Three fingers of a prosthetic hand are screwed to its metal palm frame, and this part lies beneath their feet so that a knocked finger gives a little and doesn't rattle. Each foot is a flat plate about 10 x 10 mm. Steel spacers 3 mm across pass through it and keep its underside 0.8 mm above the frame. In mm from the wrist face and from the hand's middle line, they stand at (70.3, -22.0) and (65.7, -21.4) for the index finger, (74.9, -1.1) and (70.3, -1.1) for the middle one, and (75.4, 18.4) and (70.9, 17.6) for the ring finger. A fingertip load rocks a foot with about 0.5 N m. Gear grease may reach it. The yearly need is 200.

The spacers fix the gap, so the part only has to be thicker than 0.8 mm and soft. I take 1 mm nitrile sheet, which stands grease. Tightening the screws squeezes it by 0.2 mm, a fifth of its thickness, and that presses each foot up against its screw heads. How far a finger gives under 0.5 N m is to be tested.

One piece serves all three feet, about 51 mm from side to side, since three loose squares would be easy to misplace in assembly. Its outline is straight lines drawn round the fanned feet. The ring finger's foot has both its front corners in it. Without the inner one, at (78.6, 14.0), the edge would cut across the foot and the front hole there would break out: its centre would be 1.48 mm from the edge, and its radius is 1.5 mm. With it, 0.8 mm of rubber stays ahead of the hole, as at the other two feet. The frame's seat beneath still lacks this corner, and the rubber would overhang it by up to 1.6 mm and carry nothing there, so I ask the frame's designer to add the same corner to the seat. Six 3 mm holes fit the spacers closely and so locate it without adhesive. At 200 a year a cutting die isn't worth making; a laser cuts the outline and the holes in one go.

The model, in build123d:

```python
"""Finger adaptor."""

from collections import namedtuple
from build123d import *

LONG, SHORT = 41, 37  # knuckle axle to middle axle
FOOT_HOLES = (-11.8, -16.4)
Finger = namedtuple("Finger", "name x y z fan flexion length tip")
FINGERS = [
    Finger("index", 82, -23.3, 7.4, -6.5, 14.5, LONG, "Fingertip"),
    Finger("middle", 86.7, -1, 7.4, 0.5, 9.5, LONG, "Long fingertip"),
    Finger("ring", 87, 20.6, 7.4, 10.5, 6.5, LONG, "Fingertip"),
    Finger("little", 81, 41, 3.4, 18.5, 9.5, SHORT, "Short fingertip"),
]
INDEX, MIDDLE, RING, LITTLE = FINGERS
ADAPTOR_T = 1
FOOT_SPACER_D = 3
SEAT_FRONT = -9.5
SEAT_BACK = -19.5
SEAT_HALF = 5
CUT = Mode.SUBTRACT


def outline(corners):
    """A polygon of (u, v) or (u, v, corner radius)."""
    points = [c[:2] for c in corners]
    clockwise = sum(a[0] * b[1] - a[1] * b[0] for a, b in zip(points, points[1:] + points[:1])) < 0
    with BuildSketch() as sketch:
        Polygon(*(points[::-1] if clockwise else points), align=None)
        for u, v, radius in (c for c in corners if len(c) > 2 and c[2]):
            fillet(sketch.vertices().sort_by_distance((u, v, 0))[0], radius)
    return sketch.sketch


def along_z(sketch, z0, z1, mode=Mode.ADD, at=Location()):
    """Extrudes a sketch drawn in x, y."""
    return extrude(at * (Plane.XY.offset(z0) * sketch), z1 - z0, dir=Plane(at).z_dir, mode=mode)


def discs(d, *centres):
    with BuildSketch() as sketch:
        with Locations(*(centres or [(0, 0)])):
            Circle(d / 2)
    return sketch.sketch


def seat(finger):
    return Pos(finger.x, finger.y, finger.z) * Rot(0, 0, finger.fan)


def spot(finger, x, y, radius=0):
    """A corner in the palm's plan, given from a finger's knuckle."""
    return (*tuple((seat(finger) * Pos(x, y)).position)[:2], radius)


def main_seat():
    front = [spot(INDEX, SEAT_FRONT, -SEAT_HALF), spot(INDEX, SEAT_FRONT, 10.5), spot(MIDDLE, SEAT_FRONT, -SEAT_HALF), spot(MIDDLE, SEAT_FRONT, 10.5), spot(RING, SEAT_FRONT, -SEAT_HALF), spot(RING, SEAT_FRONT, SEAT_HALF)]
    return front + [spot(RING, SEAT_BACK, SEAT_HALF), spot(MIDDLE, SEAT_BACK, -SEAT_HALF), spot(INDEX, SEAT_BACK, SEAT_HALF), spot(INDEX, SEAT_BACK, -SEAT_HALF)]


def foot_holes(*fingers):
    return [spot(finger, x, 0)[:2] for finger in fingers for x in FOOT_HOLES]


def adaptor(corners, *fingers):
    with BuildPart() as pad:
        along_z(outline(corners), 0, ADAPTOR_T)
        along_z(discs(FOOT_SPACER_D, *foot_holes(*fingers)), 0, ADAPTOR_T, CUT)
    return pad.part


result = adaptor(main_seat(), INDEX, MIDDLE, RING)
```
